- Holds a plain bearing for the lift shaft of a combat robot, against a 4 mm steel wall.
- Bearing: bronze bush, 32.07 mm outside, 11.5 mm long under a 38 mm lip, pressed in.
- Datum: shaft axis. The wall has a 26 mm slot from this axis up to its top edge, through which the shaft is lowered. It can be drilled for screws, which are put in from its far side.
- Another housing sits on the same wall face, centred 60 mm below and 10 mm ahead. It has a radius of 26 mm, with ears of 8 mm radius 34 mm to either side.
- Load: about 8 kN across the shaft when the lift chain is at its limit.
- Four a year. The housing must come off with the shaft.

An open slot weakens the wall exactly where the chain pulls, so this block must bridge it as well as hold the bush. It is 12 mm 6061 plate, just thicker than the bush is long. The outline is laser-cut, then the bore and threads are made on the mill.

Four M8 threads stand on a 60 mm square. That puts two screws on each side of the slot, each carrying about 2 kN. Tapping the block means nobody has to hold nuts inside the robot.

A plain 78 mm square would run into the housing below. The body is therefore only 60 mm square, with a 9 mm radius ear round each thread, and clears that housing by about 1 mm. Fillets of 6 mm blend the ears in. The 32 mm bore has a 0.5 mm lead-in for pressing. Under 8 kN it sees 8,000 / (32 × 11.5) = 22 MPa.

The part in build123d (millimetres):

```python
"""Inner bush housing."""

from build123d import *

EDGE = 0.5  # lead-in chamfer
LIFT_D = 25
BUSH_WALL = 3.5
INNER_BLOCK_T, INNER_BLOCK_BOLTS, INNER_BLOCK_EAR = 12, (60, 60), 9


def grid(w, h):
    return [(i * w / 2, j * h / 2) for i in (-1, 1) for j in (-1, 1)]


def circles(d, places, mode=Mode.SUBTRACT):
    with Locations(*places):
        Circle(d / 2, mode=mode)


with BuildPart() as block:
    with BuildSketch() as outline:
        Rectangle(*INNER_BLOCK_BOLTS)
        circles(2 * INNER_BLOCK_EAR, grid(*INNER_BLOCK_BOLTS), Mode.ADD)
        fillet(outline.vertices().filter_by(lambda v: min(abs(v.X), abs(v.Y)) < INNER_BLOCK_BOLTS[0] / 2 - 1), 6)
        circles(LIFT_D + 2 * BUSH_WALL, [(0, 0)])
        circles(8, grid(*INNER_BLOCK_BOLTS))  # M8
    extrude(amount=INNER_BLOCK_T)
    chamfer(block.edges().filter_by(GeomType.CIRCLE).sort_by(SortBy.LENGTH)[-2:].sort_by(Axis.Z)[0], EDGE)

result = block.part
```
